A pinion in a robot's wrist drives a ring gear, and castings vary, so the fitter must be able to set the mesh free of play. I want the carrier of the pinion's bearings to do this, with at least 0.15 mm of centre distance each way.

The wrist has a 28 mm fitted bore. Along it, from the bend axis, the two bearings (12 × 24 × 6) lie at 25.5 to 31.5 and 56.5 to 62.5, with a spacer of 15 mm outside diameter between them. The bore's floor is at 64.5, with a 22 mm hole for the shaft. The pinion is cut in one with the shaft, beyond the bearings, and is 20 mm over its teeth; the carrier must slip on over it. Everything goes in from the open end. Two M4 set screws enter from one side at 44, each 11.5 mm off the bore's axis, to the left and right; they must both move the setting and lock it. The ring gear's axis lies 47 mm to the right of the pinion's, square to the screws. In its middle setting the pinion's axis is 0.5 mm from the bore's, away from the screws. Tooth forces reach about 670 N. The space is greased. 400 a year.

Turning an eccentric sleeve shifts the pinion without any slide. With the bearing bore 0.5 mm off centre, 20° of turn gives 0.5×sin 20° = 0.17 mm each way.

Between a 28 mm hole and 24 mm bearings the wall is only 1.5 to 2.5 mm, so it has to be steel; free-cutting steel turns cleanly. The outside is turned first, then the eccentric bore and the notches are milled. The sleeve is 39 mm long. The bearing bore has 0.03 mm of play for bonding, and a 2 mm lip at the inner end holds the lower bearing.

Two 8 mm wide notches at 44 cut through the wall, between the bearings, where only the spacer runs. The screws press on their floors, 4 mm from the axis: one turns the sleeve one way, the other turns it back, and together they lock it. The tooth force acts on a 0.5 mm lever, so each screw holds just 670×0.5/11.5 = 29 N.

CAD program (build123d, mm):

```python
"""Bearing sleeve."""

import math
from typing import NamedTuple
from build123d import *

X, Y, Z = Vector(1, 0, 0), Vector(0, 1, 0), Vector(0, 0, 1)
ORIGIN = Vector(0, 0, 0)
LEAD = 0.6  # lead-in chamfer of seats and spigots
SLIP = 0.03


def facing(at, out):
    """The plane through a point that looks along out."""
    return Plane(at, x_dir=Y if abs(out.X) > 0.9 else X, z_dir=out)


def end(x=0):
    return Plane.YZ.offset(x)


def arcs(circles, grow=0):
    """The arcs (start, middle, end) of a line led anticlockwise round circles (u, v, r). A negative r makes a hollow."""
    normals = []
    for (u0, v0, r0), (u1, v1, r1) in zip(circles, circles[1:] + circles[:1]):
        normals.append(math.atan2(v1 - v0, u1 - u0) - math.acos((r0 - r1) / math.hypot(u1 - u0, v1 - v0)))
    out = []
    for (u, v, r), enter, leave in zip(circles, normals[-1:] + normals, normals):
        sweep = (leave - enter) % math.tau if r > 0 else -((enter - leave) % math.tau)
        out.append([(u + (r + grow) * math.cos(a), v + (r + grow) * math.sin(a)) for a in (enter, enter + sweep / 2, leave)])
    return out


def outline(circles, plane=Plane.XY, grow=0):
    """The sketch inside those arcs and their tangents."""
    bends, edges = arcs(circles, grow), []
    for bend, following in zip(bends, bends[1:] + bends[:1]):
        edges += [Edge.make_three_point_arc(*bend), Edge.make_line(bend[2], following[0])]
    return plane * Face(Wire(edges))


def profile(points, at=ORIGIN, out=Z):
    """The half section of a round shape, from corners (r, height) or (r, height, radius)."""
    face = Face(Wire.make_polygon([p[:2] for p in points]))
    for p in points:
        if len(p) == 3:
            face = face.fillet_2d(p[2], [min(face.vertices(), key=lambda v: math.dist((v.X, v.Y), p[:2]))])
    frame = facing(at, out)
    return Plane(at, x_dir=frame.x_dir, z_dir=-frame.y_dir) * face


def stepped(outside, inside=(), lead=0.4):
    """The half section of a turned piece, from lengths (diameter, from, to) in rising order; outer corners are chamfered where there is room."""
    corners = [(d / 2, z) for d, *ends in outside for z in ends]
    bore = [(d / 2, z) for d, *ends in inside for z in ends][::-1]
    corners += bore or [(0, outside[-1][2]), (0, outside[0][1])]
    points = []
    for a, b, c in zip(corners[-1:] + corners, corners, corners[1:] + corners[:1]):
        convex = (b[0] - a[0]) * (c[1] - b[1]) - (b[1] - a[1]) * (c[0] - b[0]) > 0
        if convex and b[0] and min(math.dist(a, b), math.dist(b, c)) > 2.2 * lead:
            points += [tuple(v + (w - v) * lead / math.dist(b, q) for v, w in zip(b, q)) for q in (a, c)]
        else:
            points.append(b)
    return points


class Seat(NamedTuple):
    """A stepped bore: (diameter, depth) a step, with a third word on those that fit and so have a lead-in."""
    at: Vector
    out: Vector
    steps: list

    def cutters(self):
        points, top = [(0, 0)], 0
        for d, depth, *fit in self.steps:
            points += [(d / 2 + LEAD, -top), (d / 2, -top - LEAD)] if fit else [(d / 2, -top)]
            points.append((d / 2, -depth))
            top = depth
        return [Solid.revolve(profile([*points, (0, -top)], self.at, self.out), 360, Axis(self.at, self.out))]


def machine(*features):
    """Cuts holes, seats and grooves from the piece that is being built."""
    if features:
        add([cutter for feature in features for cutter in feature.cutters()], mode=Mode.SUBTRACT, clean=False)


MESH_SHIM = (10.1, 13.5, 0.5)
MITRE_BACK = 25
PINION_BEARING = (12, 24, 6)
PINION_SPACER = (12.2, 15, 25)
UPPER_BEARING_X = MITRE_BACK + MESH_SHIM[2]
LOWER_BEARING_X = UPPER_BEARING_X + PINION_BEARING[2] + PINION_SPACER[2]
PINION_BORE, ECCENTRIC, SLEEVE_LIP, SLEEVE_END, SLEEVE_SCREW_X = 28, 0.5, 21.5, LOWER_BEARING_X + PINION_BEARING[2] + 2, 44
SLEEVE_LEDGE = 4


def turned(points, *features):
    with BuildPart() as part:
        revolve(profile(points), Axis.Z)
        machine(*features)
    return part.part


class Notches(NamedTuple):
    """Two round-ended notches on the +X side of a sleeve, one toward each flank; set screws bear on their floors."""
    d: float
    z: float
    floor: float
    width: float = 8
    bridge: float = 10  # what stays between them

    def ends(self, way):
        return [(way * (across + self.width) / 2, self.z, self.width / 2) for across in (self.d + 2, self.bridge)]

    def cutters(self):
        return [Solid.extrude(outline(self.ends(way), end(self.floor)), X * self.d / 2) for way in (-1, 1)]


PINION_SHOULDER = LOWER_BEARING_X + PINION_BEARING[2]
SLEEVE_SECTION = stepped([(PINION_BORE - SLIP, UPPER_BEARING_X, SLEEVE_END)])
SLEEVE_SEAT = Seat(Vector(-ECCENTRIC, 0, UPPER_BEARING_X), -Z, [(PINION_BEARING[1] + SLIP, PINION_SHOULDER - UPPER_BEARING_X, "H7"), (SLEEVE_LIP, SLEEVE_END - UPPER_BEARING_X)])
SLEEVE_NOTCHES = Notches(PINION_BORE, SLEEVE_SCREW_X, SLEEVE_LEDGE)

result = turned(SLEEVE_SECTION, SLEEVE_SEAT, SLEEVE_NOTCHES)
```
